- Carries the foot of a freezer's right-hand door and stops it at 120° open.
- Datum: the bearing face under the door, on the pivot axis, which stands 41 mm in front of the cabinet frame. The door weighs 15 kg and rests here on a 24 mm washer.
- The spring closer in the door has an 8 mm square spindle end that must not turn.
- A lug on the closer, its underside 2.5 mm above the bearing face, sweeps round the pivot and must meet a stop 22 mm behind the axis. A 10 mm round stop face suits the lug.
- Someone may push the open door with 150 N, 659 mm from the pivot.
- Tapped M5 holes wait behind the frame, 32 mm below the bearing face, at 0, 40 and 80 mm from the axis towards the cabinet's middle.
- The grille's top is 7 mm below the bearing face. It ends 13 mm in front of the frame and is cut away under the stop.
- Splashes and detergent. 3,000 a year.

The push at the stop decides this part: 150 x 0.659 = 99 Nm, or 4.5 kN at 22 mm.

It is 5 mm mild steel, laser-cut, bent once with a 6 mm inside radius, and zinc plated. The ledge carries the door, with a rounded nose about the pivot. A square hole of 8.3 mm holds the spindle. An M6 thread 22 mm behind it takes a stop screw, whose head meets the lug.

The leg is 116 mm wide, so the three bolts resist the twist with levers of 18, 58 and 98 mm. The outermost bolt's share is 0.73 kN at the ledge. Prying about the leg's lower edge raises it to about 2.1 kN, or 150 MPa in an M5. The leg bends to about 160 MPa at that bolt, below the steel's 235.

The model, in CadQuery:

```python
"""Right lower bracket.

The origin is on the bearing face, at the front of the cabinet frame,
41 mm behind the pivot axis; x points forward.
"""

import cadquery as cq

PLATE = 5
CUT_PLAY = 0.3  # of a piece in a laser-cut hole
FRONT = 60
DOOR_T = 38
PIVOT_X = FRONT - DOOR_T / 2
BRACKET_W = 36
BOLT_ROWS = (32, 50, 68)
LOWER_LEG = 48
LEDGE = 30
BOLT_COLUMNS = (0, 40, 80)
SQUARE = 8
STOP_R = 22
INNER_RADIUS = 6

spread = BOLT_COLUMNS[2]  # wide, to carry the stop
middle = -spread / 2

# A bent section, drawn out evenly to both sides of its plane.
sheet = (
    cq.Workplane("XZ", origin=(0, middle, 0))
    .polyline([
        (0, 0), (LEDGE, 0), (LEDGE, -PLATE),
        (PLATE, -PLATE), (PLATE, -LOWER_LEG), (0, -LOWER_LEG),
    ])
    .close()
    .extrude((BRACKET_W + spread) / 2, both=True)
)
sheet = (
    sheet.edges("|Y")
    .edges(cq.selectors.NearestToPointSelector((PLATE, middle, -PLATE)))
    .fillet(INNER_RADIUS)
)
sheet = (
    sheet.edges("|Y")
    .edges(cq.selectors.NearestToPointSelector((0, middle, 0)))
    .fillet(INNER_RADIUS + PLATE)
)

tongue = (
    cq.Workplane("XY")
    .moveTo(LEDGE, -BRACKET_W / 2)
    .lineTo(PIVOT_X, -BRACKET_W / 2)
    .threePointArc((PIVOT_X + BRACKET_W / 2, 0), (PIVOT_X, BRACKET_W / 2))
    .lineTo(LEDGE, BRACKET_W / 2)
    .close()
    .extrude(-PLATE)
)

hinge_bolts = (
    cq.Workplane("YZ")
    .pushPoints([(-y, -BOLT_ROWS[0]) for y in BOLT_COLUMNS])
    .circle(5.5 / 2)
    .extrude(2 * PLATE)
)

# holds the closer's spindle still
spindle = cq.Workplane("XY").box(
    SQUARE + CUT_PLAY, SQUARE + CUT_PLAY, 3 * PLATE
).translate((PIVOT_X, 0, 0))

# M6, for the stop screw
stop = cq.Workplane("XY").center(PIVOT_X - STOP_R, 0).circle(3).extrude(-PLATE)

result = sheet.union(tongue).cut(hinge_bolts).cut(spindle).cut(stop)
```
